A drone's spray pump has no shaft seal: magnets drive the impeller through a closed wall. This part is that wall.

Datum: its wet face, z toward the motor.
- Motor: face at z 29, four M3 threads on a 52 mm circle. Its magnet carrier is 34 mm across, and the driving magnet's face is at z 3.
- Wet side: the driven magnet is a ring with a 10 mm hole, and its face is at z −0.7. The impeller turns on a fixed 3 mm spindle that starts at z 0. The impeller's hub starts at z −4.2, and a 0.5 mm thrust washer goes between it and the wall.
- The pump housing bolts to the wet face and seals on it with a 40 × 1.5 mm O-ring. Its screws go on into the motor.
- Pressure: 2 bar. Chemicals: pesticide and fertiliser.
- The coupling weakens quickly with distance and with metal between the magnets.
- 40,000 a year.

Metal between turning magnets would heat up and drag, so the wall is plastic: glass-filled polypropylene, which resists the chemicals and stays stiff.

Only 3.7 mm lies between the magnets. The floor takes 2 mm of it, leaving 0.7 mm on the wet side and 1 mm on the motor side. Under 2 bar a clamped disc of 19 mm radius and 2 mm thickness sees about 14 MPa and bulges roughly 0.1 mm, so it stays clear of the driving magnet.

The sleeve is 29 mm long and stands on the motor's face, which sets the gap on the motor side. Inside it is at least 38 mm across, 2 mm clear of the carrier all round.

A flange, 62 mm across and 3.5 mm thick, gives the O-ring a flat face and has four 3.4 mm holes for the long screws, which pass outside the sleeve. On the wet side a boss 3.5 mm high holds the spindle in a blind hole, so nothing pierces the wall. The boss is at most 7.6 mm across and stands inside the driven magnet's hole, 1.2 mm clear all round; its height leaves the thrust washer 0.2 mm of play.

CAD program (build123d, mm):

```python
"""Pump cup. The shut wall between motor and liquid; z = 0 is its wet face, and it opens toward the motor."""

from math import cos, radians, sin, tan
from build123d import *

CUT = Mode.SUBTRACT
DRAFT = 1.5
CLEAR = {3: 3.4, 4: 4.5, 5: 5.5, 6: 6.6, 8: 9}  # ISO 273 medium
CAN_PCD = 52
CUP_H, CUP_D, CUP_WALL, PUMP_FLANGE, FLANGE_T = 29, 44, 2, 62, 3.5
SPINDLE_D = 3
SPINDLE_BOSS = 3.5


def ring(radius, count, start=0):
    """Places on a circle."""
    return [(radius * cos(radians(start + k * 360 / count)), radius * sin(radians(start + k * 360 / count))) for k in range(count)]


def lean(height, draft=DRAFT):
    """How far a drafted wall leans over that height."""
    return abs(height) * tan(radians(draft))


def outline(points, inset=0):
    """A polygon through (x, y) or (x, y, corner radius)."""
    corners = [tuple(p[:2]) for p in points]
    area = sum(a[0] * b[1] - a[1] * b[0] for a, b in zip(corners, corners[1:] + corners[:1]))
    with BuildSketch() as sketch:
        Polygon(*(corners if area > 0 else corners[::-1]), align=None)
        for x, y, radius in (p for p in points if len(p) > 2):
            fillet(sketch.vertices().sort_by_distance((x, y, 0))[0], radius)
        if inset:
            offset(amount=-inset, kind=Kind.INTERSECTION)
    return sketch.sketch


def post(d, start, end, spots=((0, 0),), draft=DRAFT, mode=Mode.ADD, on=Plane.XY):
    """Round bosses or cored holes, d across at the start."""
    places = [on.location * Location((x, y, start), (0 if end > start else 180, 0, 0)) for x, y in spots]
    stand = (Align.CENTER, Align.CENTER, Align.MIN)
    with Locations(*places):
        if draft:
            Cone(d / 2, d / 2 - lean(end - start, draft), abs(end - start), align=stand, mode=mode)
        else:
            Cylinder(d / 2, abs(end - start), align=stand, mode=mode)


def turned(profile, mode=Mode.ADD, on=Plane.XY):
    """Revolves a profile of (radius, height) about the plane's normal."""
    revolve(on.location * Plane.XZ.location * outline(profile), Axis(on.origin, on.z_dir), mode=mode)


r, flange, seat = CUP_D / 2, PUMP_FLANGE / 2, SPINDLE_D / 2 + 0.05
with BuildPart() as part:
    turned([(0, 0), (seat, 0), (seat, -SPINDLE_BOSS), (3.6, -SPINDLE_BOSS), (3.8, 0), (flange, 0), (flange - 0.1, FLANGE_T), (r + 0.3, FLANGE_T),
            (r, CUP_H), (r - 2.4, CUP_H), (r - 2.8, CUP_WALL), (0, CUP_WALL)])
    post(CLEAR[3], 0, FLANGE_T, ring(CAN_PCD / 2, 4, 45), 0, CUT)

result = part.part
```
